Two upright brackets form the nose of a small quadcopter: post, bumper and cage for two cameras. One part number should serve left and right. Positions are (y forward, z above ground) from the frame's centre; x is from the middle plane.

- Inner face at x 14.75; propellers pass at x 23.1.
- Upper plate: underside at z 29, ending at y 40. Lower plate: top at z 4, 2 mm thick, ending at y 40. Each is held by an M3 screw at x 17.5, y 36. The plates are carbon fibre in epoxy.
- Action camera plate: slopes up forward at 30 degrees, on M2 screws at x 17.5, the lower at (51.3, 33.5), the next 21.5 mm up the slope. It ends 25.4 mm up from the lower screw and presses with 9 N.
- Flight camera: M2 pivot at (71, 25), lens to y 91. Its first nylon sleeve, 4 mm across, seats at x 17. The screw head is 3.8 mm across and 2 mm high.
- Tie bar: M3 screw at (88.5, 14).
- The flight camera's lead needs a tie point.
- Head-on knock: 200 N on one bracket.
- Room: to y 105 and z 60.
- 3,000 a year, used outdoors.

I mill it from 6061-T6 plate, 5.5 mm thick. That centres the edge threads at x 17.5 with 1.25 mm beside each M3, and puts the outer face 2.9 mm from the propellers.

The nose ends at y 92.5, 1.5 mm ahead of the lens. Three windows turn the profile into a truss with main bars about 3 mm wide; 200 N on one bar is 12 MPa in compression, with corner bending still to be tested. The bar under the camera seat is 4.5 mm deep, enough thread for M2. A horn at its front end stands 3.5 mm up and shields the plate's edge.

For one part number, the pivot has the same pocket in both faces, 4.2 mm across and 2.25 mm deep. One takes the screw head, the other the sleeve; a 1 mm web remains. The pivot lies 17.2 mm below the camera plate, so a flight camera 28 mm high and 28 mm deep, centred on it, strikes the plate when level. At that height choose a body at most 19 mm deep: its corners reach √(14² + 9.5²) = 16.9 mm and turn clear. The belly reaches the ground, with a milled relief where the lower plate enters its corner. A 2.2 mm eye takes a tie of cord; the common 2.5 mm cable tie is too wide for it and goes round a bar of the truss.

Wet carbon fibre corrodes bare aluminium, so I have the bracket anodised, 10 µm thick and sealed, after the threads are cut. The coat grows about 5 µm out of each surface and narrows the threads by some 20 µm, which a normal tap leaves room for. The anodising rack holds the bracket in the eye, where the bare spot it leaves touches no carbon.

The part in CadQuery (millimetres):

```python
"""Nose bracket, drawn flat: x and y here are the brief's y and z, and z = 0 is the bracket's middle plane, at x 17.5 in the brief.
Finish: anodised 10 µm and sealed, after tapping; the sizes here are those before the coat."""

import math
import cadquery as cq

BOTTOM_T = 2
BOTTOM_Z = 2  # the brackets' bellies keep the screw heads off the ground
BAY_H = 25
BAY_Z = BOTTOM_Z + BOTTOM_T
MAIN_Z = BAY_Z + BAY_H
BRACKET_T = 5.5
NOSE_SCREW_Y = 36
NOSE_EAR_Y = 40
EAR_GAP = 0.2  # between a plate's ear and the bracket's shoulder
INSIDE_R = 1.1  # inside corner for a 2 mm cutter
RELIEF_DEPTH, RELIEF_W = 1.5, 2.4  # notch that lets a plate into a milled corner
EDGE = 0.3  # chamfer on the aluminium pieces
M3, M2 = 3, 2
M3_CLEAR, M2_CLEAR = 3.2, 2.2
M3_PITCH = 0.5
M3_TAP_DEPTH, M3_DRILL_DEPTH = 7, 7.8
LEAD_IN = 0.2  # countersink a side at the mouth of a thread
SLOPE = 30
SEAT_Y, SEAT_Z = 51.3, 33.5
CAMERA_SCREW_PITCH = 21.5


def on_slope(s, n, radius=0):
    """The corner (y, z) that lies s up the camera seat and n above it."""
    c, t = math.cos(math.radians(SLOPE)), math.sin(math.radians(SLOPE))
    return (SEAT_Y + s * c - n * t, SEAT_Z + s * t + n * c, radius)


POST_Y, NOSE_Y, BELLY_Y = 32, 92.5, NOSE_EAR_Y + EAR_GAP
HORN_FROM, HORN_TO, HORN_H, SEAT_BAR = 26.6, 31.3, 3.5, 4.5
NOSE_BRACKET = [
    (POST_Y, BAY_Z, 0.5), (BELLY_Y + RELIEF_DEPTH, BAY_Z, INSIDE_R), (BELLY_Y + RELIEF_DEPTH, BAY_Z - RELIEF_W, INSIDE_R), (BELLY_Y, BAY_Z - RELIEF_W, 0),
    (BELLY_Y, 0, 0.5), (56, 0, 20), (NOSE_Y, 10, 4), (NOSE_Y, 30, 20),  # belly and chin
    on_slope(HORN_TO, HORN_H, 3), on_slope(HORN_FROM, HORN_H, 1.5), on_slope(HORN_FROM, 0, INSIDE_R),
    on_slope((MAIN_Z - SEAT_Z) / math.sin(math.radians(SLOPE)), 0, 4), (POST_Y, MAIN_Z, 0.5)]
WINDOW_R = 2.2
NOSE_WINDOWS = [[(*corner[:2], WINDOW_R) for corner in window] for window in (
    [(39.3, 12.5), (50, 3), (54.3, 3), (58.7, 17.5), (66.8, 24), on_slope(12.5, -SEAT_BAR), (39.3, 21.3)],
    [(69, 29.5), (74, 29.5), (77.5, 21), (89.5, 17.8), (89.5, 29), on_slope(28.5, -SEAT_BAR), on_slope(15.7, -SEAT_BAR)],
    [(58, 3.7), (88, 11.9), (71.6, 20), (60, 9.7)])]
EYE = (62, 16)  # for a tie round the flight camera's lead, and for the anodising rack
SPACER_AT = (88.5, 14)
PIVOT = (71, 25)  # 17.2 from the camera plate, so a body 28 high and 28 deep, 19.8 to its corners, can't turn freely; the nose guards a lens that reaches 20
POCKET_D, POCKET_DEPTH = 4.2, 2.25  # in both faces: outside for the screw's head, inside for the first sleeve


def outline(corners):
    """A sketch through the corners, each rounded by its radius."""
    points = [(x, y) for x, y, _ in corners]
    sketch = cq.Sketch().polygon(points + points[:1])
    for x, y, radius in corners:
        if radius:
            sketch.reset().vertices(cq.selectors.NearestToPointSelector((x, y, 0))).fillet(radius)
    return sketch.reset()


def plate(corners):
    """The outline at the bracket's full thickness."""
    return cq.Workplane("XY", origin=(0, 0, -BRACKET_T / 2)).placeSketch(outline(corners)).extrude(BRACKET_T)


def post_holes(y):
    """Mouth and direction of the two blind M3 threads that take the plates' screws."""
    return [((y, MAIN_Z, 0), (0, -1, 0)), ((y, BAY_Z, 0), (0, 1, 0))]


def seat_holes():
    """Mouth and direction of the two M2 threads through the camera seat."""
    down = (math.sin(math.radians(SLOPE)), -math.cos(math.radians(SLOPE)), 0)
    return [(on_slope(s, 0), down) for s in (0, CAMERA_SCREW_PITCH)]


def edge_planes(holes):
    return [cq.Plane(origin=mouth, normal=way) for mouth, way in holes]


def thread(d, depth):
    """The room of a countersunk thread, from z = 0 upward."""
    return (
        cq.Workplane("XZ")
        .polyline([(0, 0), (d / 2 + LEAD_IN, 0), (d / 2, LEAD_IN), (d / 2, depth), (0, depth)])
        .close()
        .revolve(360, (0, 0), (0, 1))
    )


def blind_thread():
    """The room of a blind M3 thread and its tap drill."""
    return cq.Workplane("XY").circle((M3 - M3_PITCH) / 2).extrude(M3_DRILL_DEPTH).union(thread(M3, M3_TAP_DEPTH))


bracket = plate(NOSE_BRACKET)
for window in NOSE_WINDOWS:
    bracket = bracket.cut(plate(window))
for z in (-BRACKET_T / 2, BRACKET_T / 2 - POCKET_DEPTH):
    bracket = bracket.cut(cq.Workplane("XY", origin=(*PIVOT, z)).circle(POCKET_D / 2).extrude(POCKET_DEPTH))
bracket = bracket.faces("<Z or >Z").edges().chamfer(EDGE)

for points, clear in (([PIVOT, EYE], M2_CLEAR), ([SPACER_AT], M3_CLEAR)):
    bracket = bracket.cut(
        cq.Workplane("XY", origin=(0, 0, -BRACKET_T)).pushPoints(points).circle(clear / 2).extrude(2 * BRACKET_T)
    )

for plane in edge_planes(post_holes(NOSE_SCREW_Y)):
    bracket = bracket.cut(cq.Workplane(obj=blind_thread().val().moved(plane.location)))
for plane in edge_planes(seat_holes()):
    bracket = bracket.cut(cq.Workplane(obj=thread(M2, SEAT_BAR + 1).val().moved(plane.location)))

result = bracket
```
